- Purpose: connects an actuator's rod to a bed lug.
- Rod: stainless tube, 25 mm outside, bored to 21.4 mm for 14.5 mm from its end. The tube's end face is the datum. A screw head comes within 17 mm of it inside.
- Bed: 12 mm clevis pin, square to the rod, 18 mm ahead of the datum. The lug is 10 mm thick and reaches 13 mm past the pin's centre toward the rod.
- Nothing may stand more than 17 mm beyond the pin.
- On assembly the part goes through a 25.2 mm bore.
- Loads along the rod: 6000 N push, 4000 N pull. The lug swings as the bed moves.
- Splashed and wiped; 20,000 a year.

Everything must pass a 25.2 mm bore, so the head is simply 25 mm round. It is turned from bright bar of that size, then slotted and reamed. 11SMnPb30 cuts fast, and zinc plating protects it.

The slot is 10.2 mm wide and runs to 17 mm behind the pin, so the lug can swing. It stops 1 mm above the tube's end, and the solid spigot closes it off. The hole is 12.2 mm. Beside it, the two cheeks keep about 75 mm², so full pull gives 4000/75 = 53 MPa.

The tip ends 15 mm beyond the pin, with a cone down to 13 mm.

The 21.34 mm spigot is 14 mm long and stays clear of the screw head. A rounded groove, 3.5 mm from the shoulder, receives the tube's rolled wall. Pull presses its flank with about 4000/62 = 64 MPa. Push goes through the shoulder, not the groove.

The part in CadQuery (millimetres):

```python
"""Front fork."""

import cadquery as cq

PIN_HOLE, FORK_SLOT, PIN_TO_TIP = 12.2, 10.2, 15  # for 12 mm clevis pins to ISO 2341 and 10 mm lugs
ROD_D = 25
ROD_SEAT = 21.4  # both ends are bored to this, which cleans up any bore within the tube's tolerance
FORK_HEAD, FORK_SLOT_DEPTH, FORK_CHAMFER, FORK_TIP_D = 33, 32, 5, 13
FORK_SPIGOT, FORK_SPIGOT_D = 14, ROD_SEAT - 0.06
BEAD_AT = 3.5
BULGE_WIDTH, BULGE_DEPTH = 4.6, 1  # the rolled groove from inside


def revolved(*points):
    """A profile of (radius, height) points, revolved about Z."""
    return cq.Workplane("XZ").polyline(points).close().revolve(360, (0, 0), (0, 1))


def bead(r, at, width, depth):
    return (
        cq.Workplane("XZ")
        .moveTo(r, at - width / 2)
        .threePointArc((r - depth, at), (r, at + width / 2))
        .close()
        .revolve(360, (0, 0), (0, 1))
    )


r, spigot = ROD_D / 2, FORK_SPIGOT_D / 2
fork = revolved((0, -FORK_SPIGOT), (spigot - 0.5, -FORK_SPIGOT), (spigot, 1.5 - FORK_SPIGOT), (spigot, 0), (r - 0.3, 0), (r, 0.3),
                (r, FORK_HEAD - FORK_CHAMFER), (FORK_TIP_D / 2, FORK_HEAD), (0, FORK_HEAD))
fork = fork.cut(bead(ROD_SEAT / 2, -BEAD_AT, BULGE_WIDTH, BULGE_DEPTH))

slot = cq.Workplane("XY", origin=(0, 0, FORK_HEAD)).box(2 * ROD_D, FORK_SLOT, 2 * FORK_SLOT_DEPTH)
pin = cq.Workplane("XZ", origin=(0, 0, FORK_HEAD - PIN_TO_TIP)).circle(PIN_HOLE / 2).extrude(ROD_D, both=True)

result = fork.cut(slot).cut(pin)
```
